For the throwing disc of our granule spreader we need the small gear on the motor's shaft, 200 a year.

Datum is the free end of the motor shaft, measured back toward the motor. The shaft is plain, 5 mm in diameter, and a fixed plate begins 8 mm back. The mating wheel is stainless, module 0.6, 90 teeth, 20° pressure angle, and covers 0 to 6 mm. Its axis is 32.4 mm away, and the reduction is to be 5 to 1.

The motor runs at 6,500 rpm. The disc may ask for 1.7 N m at its peak, so 0.34 N m at this gear. The case is closed by seals, but some fertiliser dust and damp will get in. The gear should outlast the wheel and must not work loose.

With 90 teeth opposite, 5 to 1 means 18 teeth, and 0.6 x (90 + 18) / 2 gives the 32.4 mm. The tip diameter is then 12 mm.

The face is 6 mm wide, like the wheel, and leaves 2 mm to the plate. Peak tooth force is 0.34 N m / 5.4 mm = 63 N, about 57 MPa at the tooth root. Strength is no problem, but wear is: each tooth here meets the wheel five times as often as a wheel tooth meets the pinion. I use 420 stainless, hardened after the teeth are hobbed.

The bore is reamed to 5.03 mm and fixed with retaining compound. Over 94 mm² of joint, the peak torque means 1.4 MPa of shear. A set screw or keyway would cut into the 2.1 mm of metal between bore and tooth root.

The model, in CadQuery:

```python
"""Motor pinion, on the z axis. The free end of the motor shaft is at z = 37, and the motor lies toward +z."""

import math
import cadquery as cq


def cos(angle):
    return math.cos(math.radians(angle))


def tan(angle):
    return math.tan(math.radians(angle))


DRIVE_MODULE = 0.6
PINION_TEETH = 18
GEAR_Z = 37
GEAR_W = 6
BACKLASH = 0.1


def gear(z, module, teeth, width):
    """A 20 degree involute spur gear, with a tooth on +x."""
    pitch_r = module * teeth / 2
    base, tip, root = pitch_r * cos(20), pitch_r + module, pitch_r - 1.25 * module

    def spot(r, k, side):
        roll = math.acos(min(base / r, 1))
        half = (math.pi * module / 2 - BACKLASH) / (2 * pitch_r) + tan(20) - math.radians(20) - math.tan(roll) + roll
        turn = 2 * math.pi * k / teeth + side * half
        return r * math.cos(turn), r * math.sin(turn)

    start = max(base, root)
    sketch = cq.Workplane("XY", origin=(0, 0, z)).moveTo(*spot(root, 0, -1))
    for k in range(teeth):
        if root < start:
            sketch = sketch.lineTo(*spot(start, k, -1))
        sketch = (
            sketch.threePointArc(spot(pitch_r, k, -1), spot(tip, k, -1))
            .lineTo(*spot(tip, k, 1))
            .threePointArc(spot(pitch_r, k, 1), spot(start, k, 1))
        )
        if root < start:
            sketch = sketch.lineTo(*spot(root, k, 1))
        if k < teeth - 1:
            sketch = sketch.lineTo(*spot(root, k + 1, -1))
    return sketch.close().extrude(width)


DRIVE_SHAFT = 5

bore = cq.Workplane("XY", origin=(0, 0, GEAR_Z)).circle((DRIVE_SHAFT + 0.03) / 2).extrude(GEAR_W)
wheel = gear(GEAR_Z, DRIVE_MODULE, PINION_TEETH, GEAR_W).cut(bore)

result = wheel
```
